Walkers behind a street sweeper read a 200 × 104 mm display through a window in its polyethylene roof housing, and the window needs a clear, rainproof screen. The window is a trapezium in a flat upright wall: 348 mm wide at the foot, 261 at the top and 94 high. Threaded M3 inserts surround it. Two lie 10 mm below its foot, 379 mm apart, and two lie 10 mm above its top, 274 mm apart. A foam tape 6 mm wide and 2 mm thick has to fit between the screws and the window. The inserts stand 1.4 mm out of the wall, and the screen rests on them, which leaves the foam that much room. The screen bears no load but rain, sun and a cleaning cloth. One is fitted to each of 150 machines a year.

A flat sheet is all that a flat wall needs, and acrylic is clear and stands sunlight well. Three millimetres is stiff enough for a cloth's pressure, since the wall round the window backs the screen through the foam, and a laser cuts outline and holes together without a tool.

The outline follows the window with an 18 mm border all round: 404 mm wide at the foot, 284 at the top and 130 high. The screws sit 8 mm in from the edge, and the foam runs inside them, to keep water that gets behind the screen from the window. With screws at the four corners alone, it would do so only near them. Foam that presses with just 0.01 N/mm² on its upper and lower runs would bow the screen by about 37 mm across the 379 mm between the lower screws, so the 0.6 mm of squeeze would be lost long before the middle, and rain could creep past. The bow grows with the fourth power of the gap. Three more screws along the foot cut the gap to a quarter, 95 mm, and the bow to 37 / 4⁴ = 0.14 mm, and two more along the top stand 91 mm apart. The 126 mm between the corner screws at either side would bow three times as much as 95 mm, so each side has a screw in its middle too. That makes eleven. Corners are rounded to 4 mm, since sharp ones chip.

Round 3.4 mm holes would give the M3 screws only 0.2 mm of play all round, while the housing's plastic grows more in the sun than acrylic does over 379 mm. Polyethylene grows by about 0.18 mm per metre and kelvin and acrylic by 0.07, so 35 K of warming shifts them by 0.11 × 0.379 × 35 = 1.5 mm, or 0.7 mm at each end. Round holes would fall 0.5 mm short of that, and the acrylic could crack at the screws. So all eleven holes are slots 3.4 mm wide and 5 mm long that point to the screen's middle, which gives 1 mm of play either way along them. The inserts are only 4 mm across, so a slot leaves the screen just 0.3 mm to rest on at either side, where the screw would press them into the acrylic and hold it fast. Each insert therefore gets a steel washer 6 mm across and 0.5 mm thick between it and the screen. The housing's designer is asked for seven more inserts, to match the added screws, and to set all eleven 0.5 mm deeper, so that they stand 0.9 mm out of the wall and the foam keeps its 1.4 mm. Even then the screws should be only lightly tightened, and the screen's fit on a hot day is still to be tested.

CAD program (FreeCAD, mm):

```python
"""Visor, the window's screen. x runs across from its middle, y is the height above the ground, with the window's foot at 1194, and z points out of the housing."""

import FreeCAD as App
import Part
from FreeCAD import Vector
from math import sin, tan

VISOR_Z, VISOR_HALF, VISOR_T = (1176, 1306), (202, 142), 3
VISOR_GAPS = (2, 3, 2, 4)  # between the screws on the right, along the top, on the left and along the foot
VISOR_SLOT = (5, 3.4)  # length and width; the housing grows more in the sun than the screen


def contour(corners):
    """Closed outline through corners (x, y, radius)."""
    points, legs = [Vector(c[0], c[1], 0) for c in corners], []
    for k, (c, p) in enumerate(zip(corners, points)):
        u, v = (points[k - 1] - p).normalize(), (points[(k + 1) % len(points)] - p).normalize()
        half = u.getAngle(v) / 2
        middle = p + (u + v).normalize() * (c[2] * (1 / sin(half) - 1))
        legs.append((p + u * (c[2] / tan(half)), middle, p + v * (c[2] / tan(half))))
    edges = []
    for k, (a, m, b) in enumerate(legs):
        edges.append(Part.Arc(a, m, b).toShape())
        edges.append(Part.LineSegment(b, legs[(k + 1) % len(legs)][0]).toShape())
    return Part.Wire(edges)


def beside(corners, by):
    """The points of the same corners moved to the left of their run."""
    points, out = [Vector(c[0], c[1], 0) for c in corners], []
    for k, p in enumerate(points):
        u, v = (p - points[k - 1]).normalize(), (points[(k + 1) % len(points)] - p).normalize()
        out.append(p + Vector(-u.y - v.y, u.x + v.x, 0) * (by / (1 + u.dot(v))))
    return out


def slots(length, width, points, middle):
    """Outlines of slots, which all point to the middle."""
    wires = []
    for at in points:
        u = (middle - at).normalize()
        side = Vector(-u.y, u.x, 0) * (width / 2)
        end, tip = u * ((length - width) / 2), u * (length / 2)
        wires.append(Part.Wire([
            Part.LineSegment(at - end - side, at + end - side).toShape(),
            Part.Arc(at + end - side, at + tip, at + end + side).toShape(),
            Part.LineSegment(at + end + side, at - end + side).toShape(),
            Part.Arc(at - end + side, at - tip, at - end - side).toShape(),
        ]))
    return wires


def mirrored(half):
    """A symmetric outline from its right half, listed upward."""
    return half + [(-c[0], *c[1:]) for c in half[::-1]]


def visor_outline():
    return mirrored([(VISOR_HALF[0], VISOR_Z[0], 4), (VISOR_HALF[1], VISOR_Z[1], 4)])


def visor_screws():
    """One near each corner, and the others evenly spaced between them."""
    corners = beside(visor_outline(), 8)
    return [a + (b - a) * (k / n) for a, b, n in zip(corners, corners[1:] + corners[:1], VISOR_GAPS) for k in range(n)]


thickness = Vector(0, 0, VISOR_T)
visor = Part.Face(contour(visor_outline())).extrude(thickness)
holes = slots(*VISOR_SLOT, visor_screws(), Vector(0, sum(VISOR_Z) / 2, 0))
visor = visor.cut([Part.Face(hole).extrude(thickness) for hole in holes])

result = visor
Part.show(result)
```
